Two upright beams, front and rear, join the deck, the landing legs and the camera mount of our drone. One design should serve both ends: 400 a year.

Take the camera's roll axis as datum, x sideways and z up. The M5 stud of the roll shaft is centred and nutted at (0, 0). At the front, a fixed belt pulley is screwed on round it by four M3 screws on a 16 mm circle, the first at 28.5° from x. Deck bars have M3 threads at (±12, 28) and (±71, 28). A flat leg lies against each end, with M3 bolts at (±95, 15), (±129, 19) and (±129, 5); a fork covers both plates, so end at x = ±135.

On a hard landing each foot pushes up with 190 N at x = ±182, and the shaft pulls down with 133 N. Battery and signal leads need places to be tied. Keep it light.

All the interfaces lie in one plane, so a flat plate can join them without brackets. It is routed from 3 mm 7075-T6 sheet and anodised, 270 mm wide and 60 mm high.

The outline follows the load. It is deepest in the middle, where a shallow V drops to the shaft, and tapers above towards the tips.

Three windows on each side save weight. The tightest place is the one beside the inner leg bolt. The foot's lever makes 490 N between the leg's bolts: 15 N m over 295 mm³ is 51 MPa, and 490 N × 6 mm bends the 9 mm strip below the window to 73 MPa. The sum stays far below the yield of about 480.

The shaft's hole is 5.02 mm, a close fit that sets the axis; the screw holes are 3.2 mm. The pulley's four holes are in both beams, which keeps them one piece. Four 5 mm eyes and a pair of tie slots hold the leads.

The model, in CadQuery:

```python
"""Cross beam. Truss plate about the roll axis, drawn flat: y is up, and z runs through the sheet.

The z values below count from the ground, with the roll axis at ROLL_Z.
"""

import cadquery as cq

M3_HOLE = 3.2
HEAVY_WASHER = (4.3, 12, 1.6)  # DIN 7349 M4
SHEET = 3  # thickness of the beam
TIE_SLOT, TIE_PITCH = (6, 3), 7  # two slots leave a bridge for a cable tie
ARM_Z = 370
ARM = 10
PLATE_T = 1.5
HUB_LOW = ARM_Z - ARM / 2 - PLATE_T
BUFFER_H = 6
POST_L = 40
DECK_TOP = HUB_LOW - BUFFER_H - HEAVY_WASHER[2] - POST_L
DECK_T = 1.9
DECK_Z = DECK_TOP - DECK_T
BAR = 8
BAR_Z = DECK_Z - BAR / 2
BAR_BEAM_X = (-71, -12, 12, 71)
ROLL_Z = 282
BEAM_EDGE = [(12, 270), (66, 293), (120, 293), (123, 282), (135, 282), (135, 307), (85, 330)]  # x, z of the right half
BEAM_WINDOWS = [[(110.5, 302), (121, 302), (121, 309), (110.5, 314)], [(96, 302), (108, 302), (108, 315), (96, 320.5)]]
BEAM_EYES, BEAM_EYE_D = [(83, 321), (56, 304)], 5
BEAM_LIGHTENING = [(16, 317), (66, 317), (66, 325), (16, 325)]
BEAM_TIE = (24, 297)
BRACKET_BOLTS, HEAD_BOLT = [(129, 301), (129, 287)], (95, 297)
PULLEY_PCD = 16
SHAFT_PILOT = 5.02
ROLL_POSE, TILT_POSE = 3.5, 5
ROLL_BELT_DIP = 30
FIXED_PULLEY_TURN = ROLL_BELT_DIP + ROLL_POSE - TILT_POSE
GROUND = (0, -ROLL_Z, 0)


def both_sides(points):
    return [(side * x, y) for side in (1, -1) for x, y in points]


def symmetric(half):
    """A closed outline from its right half."""
    return [*half, *[(-x, y) for x, y in reversed(half)]]


def rounded(points, radius):
    """A plate of the sheet's thickness with every corner rounded."""
    return (
        cq.Workplane("XY", origin=GROUND)
        .polyline(points)
        .close()
        .extrude(SHEET)
        .edges("|Z")
        .fillet(radius)
    )


beam = rounded(symmetric(BEAM_EDGE), 3)
for window in (*BEAM_WINDOWS, BEAM_LIGHTENING):
    for side in (1, -1):
        beam = beam.cut(rounded([(side * x, z) for x, z in window], 2))

tie_x, tie_z = BEAM_TIE
beam = (
    beam.faces(">Z")
    .workplane(origin=GROUND)
    .pushPoints([(tie_x, tie_z - TIE_PITCH / 2), (tie_x, tie_z + TIE_PITCH / 2)])
    .slot2D(*TIE_SLOT)
    .cutThruAll()
)
beam = (
    beam.faces(">Z")
    .workplane(origin=GROUND)
    .pushPoints(both_sides(BEAM_EYES))
    .hole(BEAM_EYE_D)
    .pushPoints([*both_sides([*BRACKET_BOLTS, HEAD_BOLT]), *[(x, BAR_Z) for x in BAR_BEAM_X]])
    .hole(M3_HOLE)
)
beam = (
    beam.faces(">Z")
    .workplane(origin=(0, 0, 0))
    .hole(SHAFT_PILOT)
    .polarArray(PULLEY_PCD / 2, FIXED_PULLEY_TURN, 360, 4)
    .hole(M3_HOLE)
)

result = beam
```
